- Needed: 800 a year, four per vehicle, in the four corners under the fairing of an underwater vehicle. The spaces mirror each other.
- Job: as much lift as the space allows, with no loss of volume at 100 m (10 bar).
- Datum: x from the mid-plane, y from midships, z from the deck's top.
- Above: the fairing's inner face at z = 65.5, to which the float is bonded. Its edge near y = 64 is rounded at R10.5 inside. Another edge, rounded at R15.5 inside, brings it down to about z = 57 at the corner x = 59, y = 169. Air slits cross it at y = 89–97, 107–116, 125–134 and 143–153 and must stay open.
- Below: a strap and screws up to 6 mm high at y = 78–94, brackets 6 mm high at y = 131–157, and screw heads 3.5 mm high at y = 118–138.
- Beside: a strap reaching x = 58.9, and another float from x = 112.
- Ends: neighbouring floats at y = 63.9 and 169.1.

Lift comes from volume, so the block fills the space and gives way only where something stands in it. Rigid closed-cell foam of 200 kg/m³, which crushes at 30 bar, leaves a factor of three at 100 m. About 317 cm³ lifts 317 x (1.0 − 0.2) = 254 g in fresh water.

The underside lies 7 mm above the deck, 1 mm over the strap screws and brackets. Between them it drops to 4 mm, which still clears the lower screw heads.

On top, two lands reach the fairing for bonding. The rest is 2.4 mm lower, so that air can reach the slits. An R12 edge clears the fairing's rounded inside near y = 64, and an R13 edge clears it at y = 169.

The profile is routed and runs straight through the 53 mm width. With no handed feature, one piece serves all four corners.

The part in build123d (millimetres):

```python
"""Inner float, drawn on its side: X is the brief's y, Y is the brief's z + 172, and Z runs across from the middle of the width (x = 85.5)."""

from build123d import *

FRAME_TOP = 240
FAIRING_WALL = 2.5
BOND = 0.1
INNER_FLOAT = 53
FLOAT_TOP = FRAME_TOP - FAIRING_WALL - BOND
FLOAT_LOW, FLOAT_STEP, FLOAT_VENT, FLOAT_NEAR, FLOAT_FAR = 176, 179, 235, 64, 169  # they clear the screw heads, the brackets, the slits and the neighbouring floats
INNER_FLOAT_SIDE = [(FLOAT_NEAR, FLOAT_STEP, 2), (96, FLOAT_STEP, 9), (102, FLOAT_LOW), (122, FLOAT_LOW), (128, FLOAT_STEP, 9), (FLOAT_FAR, FLOAT_STEP, 2), (FLOAT_FAR, FLOAT_VENT, 13),
                    (148, FLOAT_VENT, 9), (143, FLOAT_TOP), (134, FLOAT_TOP), (129, FLOAT_VENT, 9), (92, FLOAT_VENT, 9), (87, FLOAT_TOP), (FLOAT_NEAR, FLOAT_TOP, 12)]


def outline(corners, plane=Plane.XY):
    """A face through corners (u, v) or (u, v, radius)."""
    with BuildSketch() as sketch:
        with BuildLine():
            Polyline([c[:2] for c in corners], close=True)
        make_face()
        for u, v, *radius in corners:
            if radius:
                fillet(sketch.vertices().sort_by_distance((u, v, 0))[0], radius[0])
    face = sketch.sketch.face()
    return plane * (face if face.normal_at().Z > 0 else -face)


face = outline(INNER_FLOAT_SIDE)
width = INNER_FLOAT
edge = 0

with BuildPart() as block:
    extrude(face, width / 2, both=True)
    if edge:
        fillet(block.edges().filter_by(Plane.XY), edge)

result = block.part
```
